The plunger rod pushes the cartridge's piston with 750 N, and the user pulls it back by its rear end. The gun also hangs on a ladder by that end.

Datum: back face of the barrel's rear cup, on the rod's axis. The rod slides through a 6.3 mm hole there and a 6.5 mm hole in the handle's back, 41.5 mm behind. Between them a hardened plate with a 6 mm H7 hole grips it by tilting; this adds a bending couple of up to 9,900 N mm and a downward force of 230 N, at worst 17 mm behind the datum. At the front it carries a pressed disc with a 2 mm hub, held by an M4 nut 5 mm high. With the plunger right forward, the hub's back is 219.9 mm ahead of the datum, and nothing may stand more than 8 mm ahead of that. It then travels 218 mm back. In that forward position the rear end may reach 105 mm behind the datum. The rod is fed in from behind through all the holes. Wet sites; 300,000 a year.

The plate's hole calls for a smooth rod with a small running clearance: 5.9 mm. The couple and the downward force, taken by guides about 41 mm apart, give about 400 MPa just behind the plate. Bright-drawn C45, with 560 MPa or more, carries that without hardening. Run out 218 mm, the rod buckles at about 2,500 N if its ends are held sideways.

The front is turned down to a 4 mm tip, 8 mm long, for the M4 thread. The shoulder takes the thrust, and the tip holds hub and nut with 1 mm to spare. Being thin and chamfered, it also leads the rod through the holes.

The rear end is bent up into a hook, starting 51.5 mm behind the datum, clear of the handle. Its three bends have radii of 25, 15 and 28 mm, easy for 5.9 mm wire. It stands about 45 mm high, enough for fingers, and reaches 77 mm behind the datum. Zinc plating and oil keep off rust.

CAD program (CadQuery, mm):

```python
"""Rod. The shoulder that carries the disc lies at x = 0."""

import math

import cadquery as cq

BARREL_L = 229
CUP_T = 1.5
ROD_D, ROD_CHAMFER = 5.9, 0.4  # drawn wire, a running fit in the drive plate's hole
HOOK_X, HOOK_TIP = 51.5, 13.5
HOOK_BENDS = ((25, 45), (15, 65), (28, 26))  # radius, angle
TIP_D, TIP_L = 4, 8  # M4: it leads the rod through the drive, and its shoulder carries the disc
DISC_H = 8
DISC_NEST = 0.4
DISC_X = CUP_T - DISC_NEST - BARREL_L
DISC_BACK_X = DISC_X + DISC_H

path = cq.Workplane("XZ").lineTo(HOOK_X - DISC_BACK_X, 0)
heading = 0
for radius, angle in HOOK_BENDS:
    chord = 2 * radius * math.sin(math.radians(angle / 2))
    direction = math.radians(heading + angle / 2)
    path = path.tangentArcPoint(
        (chord * math.cos(direction), chord * math.sin(direction)), relative=True
    )
    heading += angle
path = path.polarLine(HOOK_TIP, heading).wire()

tip = (
    cq.Workplane("YZ")
    .circle(TIP_D / 2)
    .extrude(-TIP_L)
    .faces("<X")
    .edges()
    .chamfer(ROD_CHAMFER)
)

rod = (
    cq.Workplane("YZ")
    .circle(ROD_D / 2)
    .sweep(path)
    .faces("%PLANE")
    .faces(">Z")
    .edges()
    .chamfer(ROD_CHAMFER)
    .union(tip)
)

result = rod
```
